This lining forms the front, floor and rear of a freezer chamber (-30 °C, daily meltwater, 70% ethanol) between two end plates 560 mm apart, and carries a microtome of up to 15 kg on its slope; 400 a year. Back from the cabinet's front and up from the ground, the surrounding foam stands upright at 69 mm, falls at 30° to 639 mm high at 385 mm back, runs level and rises at 611 mm to a rim on a plane climbing 8° from 950 mm. Right (+) or left (-) of centre, the rear takes evaporator screws at ±230 (947 and 987 high), a pipe block at -42 (940), a 16 mm grommet at 10 (800) and ready-joined pipes lowered in at 263 and -60 (lowest centre 1,016); a drain of 10 mm bore sits at -95, 465 back, and brush-shelf screws at -242 and -92, 278 mm up the slope.

Meltwater and ethanol reach this part every day, so it is stainless 304. One 1.21 mm sheet, laser-cut and folded three times, makes front, slope, floor and rear with no seam across the water's way. The end plates are welded on.

The slope runs meltwater down to the floor. The drain's hole is 13 mm over a 10 mm bore, so the sheet forms no lip above it.

Foam covers the back of the sheet, where no spanner can reach. Seven 5.4 mm holes therefore take pressed-in M4 nuts for the evaporator, pipe block and brush shelf.

The pipes arrive already joined and could not be threaded through closed holes. Two notches, open at the top and cut down to 1,008 mm, let them drop in.

The upper edges end 0.5 mm below the foam's top, so the rim beds on foam and not on them.

The model, in build123d:

```python
"""Trough."""

from math import radians, tan
from build123d import *

STAINLESS = 1.21
Y = Vector(0, 1, 0)
Z = Vector(0, 0, 1)
SEAM_Z = 950
SEAM_SLOPE = 8
TILT = 30
CHAMBER_HALF, CHAMBER_FRONT, CHAMBER_REAR, CREASE_Y, FLOOR_Z = 280, 70, 610, 385, 640
RAMP_Z = FLOOR_Z + (CREASE_Y - CHAMBER_FRONT) * tan(radians(TILT))
FOAM = 40
DRAIN = (-95, 465)
COIL_HALF = 246
COIL_Z = 967
COIL_SCREWS = [(s * (COIL_HALF - 16), COIL_Z + d) for s in (-1, 1) for d in (-20, 20)]
MANIFOLD_X, UNION, WIRE_WAY = 263, (-60, 592, 950), (10, 800)
UNION_SCREW = (UNION[0] + 18, UNION[2] - 10)
PIPE_Z = 1026
NOTCHES = {"chamber": (MANIFOLD_X - 7, MANIFOLD_X + 12), "head": (UNION[0] - 10, UNION[0] + 13)}
BRUSH_AT = Pos(-167, CREASE_Y, FLOOR_Z) * Rot(-TILT, 0, 0) * Pos(0, -278, 0)
BRUSH_SCREWS = [(-75, 0), (75, 0)]


def seam(y):
    return SEAM_Z + y * tan(radians(SEAM_SLOPE))


def seats(way, at, points):
    """Places on the plane at that distance along an axis, each facing that way."""
    axis = [abs(c) for c in way].index(1)
    return [Plane((*p[:axis], at, *p[axis:]), z_dir=way).location for p in points]


def holes(d, depth, places):
    with Locations(*places):
        Hole(d / 2, depth)


def block(x, y, z, mode=Mode.ADD):
    with Locations((x[0], y[0], z[0])):
        Box(x[1] - x[0], y[1] - y[0], z[1] - z[0], align=Align.MIN, mode=mode)


def folded(plane, points, t, amount, both=False, radius=1):
    """Bent sheet whose middle runs through the points; the inner radius is in thicknesses."""
    with BuildSketch() as section:
        with BuildLine():
            FilletPolyline(*points, radius=(radius + 0.5) * t)
        trace(line_width=t)
    extrude(plane * section.sketch, amount, dir=plane.z_dir, both=both)


def trough_side(out, above=0):
    """The trough's outline from the side, that far outside its inner face."""
    front, rear, slip = CHAMBER_FRONT - out, CHAMBER_REAR + out, out * tan(radians(TILT / 2))
    return [(front, seam(front) + above), (front, RAMP_Z - out * tan(radians(45 - TILT / 2))), (CREASE_Y - slip, FLOOR_Z - out), (rear, FLOOR_Z - out), (rear, seam(rear) + above)]


def pipe_notches():
    with BuildPart() as notches:
        for span in NOTCHES.values():
            block(span, (CHAMBER_REAR - 1, CHAMBER_REAR + FOAM), (PIPE_Z - 18, PIPE_Z + 30))
    return notches.part


with BuildPart() as trough:
    folded(Plane.YZ, trough_side(STAINLESS / 2, -0.5), STAINLESS, CHAMBER_HALF, both=True)
    holes(13, STAINLESS, seats(Z, FLOOR_Z, [DRAIN]))
    holes(5.4, STAINLESS, seats(-Y, CHAMBER_REAR, [*COIL_SCREWS, UNION_SCREW]) + [BRUSH_AT * Pos(p) for p in BRUSH_SCREWS])
    holes(16, STAINLESS, seats(-Y, CHAMBER_REAR, [WIRE_WAY]))
    add(pipe_notches(), mode=Mode.SUBTRACT)

result = trough.part
```
